A drone lands on two skids. Each skid is a carbon tube, 20 mm outside and 314 mm long, and at its middle a carbon strut of 22 mm outside rises square to it. Design the joint between them, 16,000 a year.

The skid tube runs straight through. The strut's lower end stands 11 mm above the skid's axis. Both tubes are to be bonded, and neither may be drilled.

The worst landing puts half of a 9.2 kg aircraft, 45 N, on one end of a skid, 160 mm from the strut. People also drag the drone sideways with up to 100 N. Wet grass, grit, -20 to 50 °C. Keep it light, since it sits far out on the leg.

Two bonded sockets at right angles suit a moulding, and PA6-GF30 is stiff, light and hard to chip. The mould splits through both bores, and a slide forms each of the three mouths.

The slides need draft, and the glue needs a gap, so one serves the other. The skid's bore narrows from 20.5 mm at each mouth to 20.1 in the middle, and the strut's from 22.65 to 22.1 at its foot. The tubes centre themselves at the narrow ends, and the glue fills the rest. Each is centred at one place only and can still tip by about 0.7°, which is 2 mm at the skid's end, so a jig holds the two square until the glue has set.

The barrel holds 42 mm of skid and the neck 29 mm of strut, with walls of about 1.9 mm, which thin to 1.5 mm on the neck's two flanks beside the strut's foot. A landing on one end gives 45 N x 160 mm = 7.2 N m, which is about 9 MPa in the neck. Where neck and barrel meet, the section widens along the skid to spread that moment. A ledge under the strut sets its depth.

CAD program (build123d, mm):

```python
"""Skid tee."""

import math
from functools import cache
from build123d import *

SKID_D = 20
STRUT_D = 22
TEE_HALF, TEE_TOP, TEE_WALL, STRUT_FOOT = 21, 40, 1.9, 11
CUT = Mode.SUBTRACT
SIDES = (1, -1)
UP = (0, 0, 1)
DOWN = (0, 0, -1)
AFT = (0, 1, 0)


def tan(degrees):
    return math.tan(math.radians(degrees))


def round_solid(at, way, d, length, draft=0):
    end_d, plane = d - 2 * length * tan(draft), Plane(at, z_dir=way)
    return Solid.make_cone(d / 2, end_d / 2, length, plane) if draft else Solid.make_cylinder(d / 2, length, plane)


def boss(at, way, d, length, draft=0):
    add(round_solid(at, way, d, length, draft))


def tee_bores():
    return [*(round_solid((0, side * TEE_HALF, 0), (0, -side, 0), SKID_D + 0.5, TEE_HALF, 0.55) for side in SIDES),
            round_solid((0, 0, TEE_TOP), DOWN, STRUT_D + 0.65, TEE_TOP - STRUT_FOOT, 0.55), round_solid((0, 0, STRUT_FOOT), DOWN, STRUT_D - 4, 9, 1)]


@cache
def make_skid_tee():
    with BuildPart() as tee:
        barrel = SKID_D + 2 * TEE_WALL + 0.6
        boss((0, -TEE_HALF, 0), AFT, barrel, 2 * TEE_HALF)
        waist = STRUT_D + 2 * TEE_WALL + 0.3
        rings = ((0, barrel - 0.6, 39), (8, barrel + 0.4, 35), (16, waist - 0.4, 28), (24, waist, waist + 0.1))
        add(Solid.make_loft([Wire(Edge.make_ellipse(along / 2, across / 2, Plane((0, 0, z), x_dir=AFT, z_dir=UP))) for z, across, along in rings]))
        boss((0, 0, 23), UP, waist + 0.2, TEE_TOP - 23)
        add(tee_bores(), mode=CUT)
    return tee.part


result = make_skid_tee()
```
